- Joins a gear motor's shaft to the drive wheel of a small tracked robot, and carries that wheel.
- Datum: gearbox face, on the shaft's axis, outward positive.
- Shaft: 4 mm, ends at 12; flat 1.5 mm from the axis over its last 8 mm. The gearbox boss, 7 mm across, ends at 2.5.
- Motor screw heads, 8.5 mm off the axis, reach out to 3.65.
- Wheel: two 2 mm discs. The inner one lies from 11.5 to 13.5 and must take the torque; the outer one's inner face is at 27.5, held by a central M3 screw, 6 mm long.
- Three screw heads on the inner disc, 4.5 mm across, 120° apart and 8.5 to 9 mm off the axis, reach back to 9.
- Torque up to 0.095 N m in both directions; 11.8 N across the axis at 20.5.
- The wheel must come off with hand tools.
- 4,000 a year.

The inner disc needs a shape to push on, and hexagon bar brings one without milling. I use free-cutting brass, 10 mm across flats, sawn and then turned from both ends. The length is 24.5 mm, from 3 to 27.5, which leaves 0.5 mm to the gearbox boss.

The 4 mm bore is 9 mm deep with a flat floor. The floor stops on the shaft's end and so sets the wheel's position without a gauge.

An M2.5 screw bears on the shaft's flat. At stall its tip takes about 95 / 0.95 = 100 N. It sits 3.7 mm from the end, where its 5 mm head passes 0.55 mm outside the motor's screw heads as the wheel turns. Around it the bar is turned to a round neck of 9 mm, which leaves 2.5 mm of thread. The screw's head reaches out to 9.2, which is 0.2 mm past the ends of the inner disc's screw heads. So the wheel must go on with this screw midway between two of them: three of the hexagon's six positions do that, and in the other three the heads meet.

The far end is tapped M3, 6 mm deep. The wheel screw uses 4 mm of that after passing through the disc.

The part in FreeCAD (millimetres):

```python
"""Coupling. z = 0 is its end at the motor, 3 mm out from the gearbox face; z points outward."""

import math
import FreeCAD as App
import Part
from FreeCAD import Vector

SHEET = 2  # the robot's side wall; the gearbox face lies against its inside
SPACER_L = 14
TRACK_X = 66
OUTER_DISC_X = TRACK_X + SPACER_L / 2
BOX_W = 95
WALL_X = BOX_W / 2
SHAFT_D = 4
SHAFT_L = 12
COUPLING_AF, COUPLING_X, NECK_D, NECK_L = 10, 48.5, 9, 7.5
COUPLING_L = OUTER_DISC_X - COUPLING_X
COUPLING_BORE_DEPTH = WALL_X - SHEET + SHAFT_L - COUPLING_X  # its floor stops on the shaft's end, so its face clears the motor's boss
COUPLING_THREAD_L, COUPLING_TAP_DRILL_DEPTH = 6, 8.5
SET_SCREW_D = 2.5
SET_SCREW_AT = 3.7
LEAD_IN = 0.3


def hexagon_bar(across_flats, length):
    """Along z, a flat toward y, the corners turned off at both ends."""
    corner_r = across_flats / math.sqrt(3)
    bar = Part.makeCylinder(corner_r + 0.1, length)
    rims = [e for e in bar.Edges if isinstance(e.Curve, Part.Circle)]
    bar = bar.makeChamfer(corner_r + 0.1 - across_flats / 2 + 0.1, rims)
    corners = [
        Vector(corner_r * math.cos(math.radians(60 * i)), corner_r * math.sin(math.radians(60 * i)), 0)
        for i in range(6)
    ]
    hexagon = Part.Face(Part.makePolygon(corners + corners[:1]))
    return bar.common(hexagon.extrude(Vector(0, 0, length)))


def drilled_bore(d, depth, mouth=LEAD_IN):
    """From z = 0 up: lead-in, bore and the drill's point."""
    lead_in = Part.makeCone(d / 2 + mouth, d / 2, mouth)
    bore = Part.makeCylinder(d / 2, depth - mouth, Vector(0, 0, mouth))
    point = Part.makeCone(d / 2, 0, 0.3 * d, Vector(0, 0, depth))
    return lead_in.multiFuse([bore, point])


coupling = hexagon_bar(COUPLING_AF, COUPLING_L)

# round neck, which runs out into the hexagon
turned = Part.makeCone(NECK_D / 2 - LEAD_IN, NECK_D / 2, LEAD_IN).multiFuse([
    Part.makeCylinder(NECK_D / 2, NECK_L - LEAD_IN, Vector(0, 0, LEAD_IN)),
    Part.makeCone(NECK_D / 2, NECK_D / 2 + 2, 2, Vector(0, 0, NECK_L)),
    Part.makeCylinder(NECK_D / 2 + 2, COUPLING_L - NECK_L - 2, Vector(0, 0, NECK_L + 2)),
])
coupling = coupling.common(turned)

# H7 for the motor's 4 mm D shaft
coupling = coupling.cut(Part.makeCylinder(SHAFT_D / 2, COUPLING_BORE_DEPTH))
coupling = coupling.cut(Part.makeCone(SHAFT_D / 2 + LEAD_IN, 0, SHAFT_D / 2 + LEAD_IN))

coupling = coupling.cut(Part.makeCylinder(3 / 2, COUPLING_THREAD_L, Vector(0, 0, COUPLING_L - COUPLING_THREAD_L)))
tap_drill = drilled_bore(2.5, COUPLING_TAP_DRILL_DEPTH, 0.45)
tap_drill.Placement = App.Placement(Vector(0, 0, COUPLING_L), App.Rotation(Vector(1, 0, 0), 180))
coupling = coupling.cut(tap_drill)

coupling = coupling.cut(Part.makeCylinder(SET_SCREW_D / 2, COUPLING_AF, Vector(0, 0, SET_SCREW_AT), Vector(0, -1, 0)))

result = coupling.removeSplitter()
Part.show(result)
```
